We need the fixed ring that holds a rover wheel's output bearing and keeps sand out of it. Measure everything from the face where it meets the gear housing.

- Gear housing: 98 mm flange with eight 4.5 mm holes on an 89 mm circle. Its spigot, 79.98 mm in diameter, enters your part by 5.73 mm.
- Bearing: crossed roller, 50 × 80 × 13. The spigot must nip its outer ring by 0.03 mm through a 0.3 mm shim.
- Seal: 60 × 80 × 8, on the wheel side of the bearing.
- Output flange: a 70 mm head turns with the wheel, its near face 30 mm from the datum.
- Long M4 screws pass through your part and the gear housing into the motor housing. Their heads must stay clear of the wheel's floor at 37 mm.

The wheel brings 500 N down, 455 N of pull and 300 N sideways at 154 mm radius. Dry sand all round. Six a year.

The depth of the bearing's shoulder follows from the stack: 5.73 + 0.3 + 13 − 0.03 = 19 mm. A 2 mm rib with a 70 mm bore forms that shoulder and separates bearing from seal. With the seal's 8 mm seat the ring is 29 mm long, which leaves 1 mm to the turning head at 30 mm.

I turn it from 6061. The bearing's seat and the outside are cut in one chucking, so they run true to each other; the seal's seat follows in a second. Both seats are 80 mm with 0.4 mm lead-ins.

The outside matches the 98 mm flange. The eight holes on 89 mm then lie midway in a 9 mm wall, with 2.25 mm of metal on either side. The screw heads rest on the wheel-side face and end 4 mm short of the wheel's floor. The sideways load makes 46 N m, which the full ring takes easily.

CAD program (build123d, mm):

```python
"""Wheel bearing housing. The face that meets the gear housing lies at z = 37; the wheel's floor is at z = 0."""

import math
from typing import NamedTuple
from build123d import *

LEAD_IN = 0.4
SEAL_Z = 8
SEAL_W = 8
RIB_D = 70
ROLLER_Z = 18
ROLLER_OD = 80
SEAT_Z = 37
HOUSING_D = 98
HOUSING_CIRCLE = 89
HOUSING_SCREWS = 8
PITCH = {3: 0.5, 4: 0.7, 5: 0.8, 6: 1, 8: 1.25, 12: 1.75}
CLEAR = {3: 3.4, 4: 4.5, 5: 5.5, 6: 6.6, 8: 9, 12: 13}
CAP_HEAD = {3: (5.5, 2.5), 4: (7, 3), 5: (8.5, 4), 6: (10, 5), 8: (13, 6), 12: (18, 10)}
Z = Vector(0, 0, 1)


class Holes(NamedTuple):
    """Like holes in one face; out points away from the metal."""
    kind: str  # drill, ream or tap
    d: float
    depth: float
    out: Vector
    spots: list
    through: bool = True
    sink: float = 0  # countersink diameter
    recess: tuple = ()  # counterbore diameter and depth
    fine: float = 0  # pitch of a fine thread

    @property
    def pitch(self):
        return self.fine or PITCH[self.d]

    @property
    def core(self):
        """Diameter and depth of the drilled hole."""
        if self.kind == "tap":
            return round(self.d - self.pitch + 0.001 * (self.d < 12), 1), self.depth + 3 * self.pitch * (not self.through)
        if self.kind == "ream":
            return round(self.d - (0.5 if self.d > 13 else 0.2), 1), self.depth
        return self.d, self.depth

    def places(self, lift=0):
        return [Plane(Vector(p) + self.out * lift, z_dir=self.out).location for p in self.spots]

    def room(self):
        r, (core, deep) = self.d / 2, self.core
        mouth = [(r, 0)]
        if self.sink:
            mouth = [(self.sink / 2, 0), (r, r - self.sink / 2)]
        if self.recess:
            mouth = [(self.recess[0] / 2, 0), (self.recess[0] / 2, -self.recess[1]), (r, -self.recess[1])]
        floor = [(0, -self.depth)]
        if not self.through:
            floor = [(core / 2, -self.depth), (core / 2, -deep)] * (self.kind == "tap") + [(0, -deep - 0.3 * core)]
        outline = [(0, 0), *mouth, (r, -self.depth), *floor]
        return Solid.revolve(Face(Wire.make_polygon([(a, 0, b) for a, b in outline])), 360, Axis.Z)


def clear(m, depth, out, spots, sunk=False, recess=0):
    return Holes("drill", CLEAR[m], depth, out, spots, sink=round(2.24 * m, 2) * sunk, recess=(CAP_HEAD[m][0] + 1, recess) if recess else ())


def ring(d, count, z, start=0):
    return [(d / 2 * math.cos(a), d / 2 * math.sin(a), z) for a in (math.radians(start + 360 * k / count) for k in range(count))]


def drill(table):
    """Cuts a table of holes in the part that is being built."""
    for holes in table.values():
        with Locations(*holes.places()):
            add(holes.room(), mode=Mode.SUBTRACT)


def outline(points, radius=0):
    """A polygon; a third number rounds that corner, radius rounds the others."""
    with BuildSketch() as sketch:
        with BuildLine():
            Polyline(*[p[:2] for p in points], close=True)
        make_face()
        for p in points:
            if r := (p[2] if len(p) > 2 else radius):
                fillet(sketch.vertices().sort_by_distance((p[0], p[1], 0))[0], r)
    return sketch.sketch


def broken(points):
    """A turned section (r, z); a third number chamfers that corner."""
    section = []
    for before, p, after in zip(points[-1:] + points, points, points[1:] + points[:1]):
        ends = [(p[0] + (q[0] - p[0]) * f, p[1] + (q[1] - p[1]) * f) for q in (before, after) for f in [p[-1] / math.dist(p[:2], q[:2])]]
        section += ends if len(p) > 2 else [p]
    return section


def turn(points, mode=Mode.ADD):
    revolve(Plane.XZ * outline(broken(points)), Axis.Z, mode=mode)


BEARING_BORE = [(ROLLER_OD / 2, SEAT_Z, LEAD_IN), (ROLLER_OD / 2, ROLLER_Z), (RIB_D / 2, ROLLER_Z), (RIB_D / 2, SEAL_Z + SEAL_W), (ROLLER_OD / 2, SEAL_Z + SEAL_W), (ROLLER_OD / 2, SEAL_Z, LEAD_IN)]
WHEEL_HOUSING_SECTION = [(HOUSING_D / 2, SEAL_Z, 0.5), (HOUSING_D / 2, SEAT_Z, 0.5), *BEARING_BORE]
WHEEL_HOUSING_HOLES = {"flange": clear(4, SEAT_Z - SEAL_Z, Z, ring(HOUSING_CIRCLE, HOUSING_SCREWS, SEAT_Z, 22.5))}

with BuildPart() as housing:
    turn(WHEEL_HOUSING_SECTION)
    drill(WHEEL_HOUSING_HOLES)

result = housing.part
```
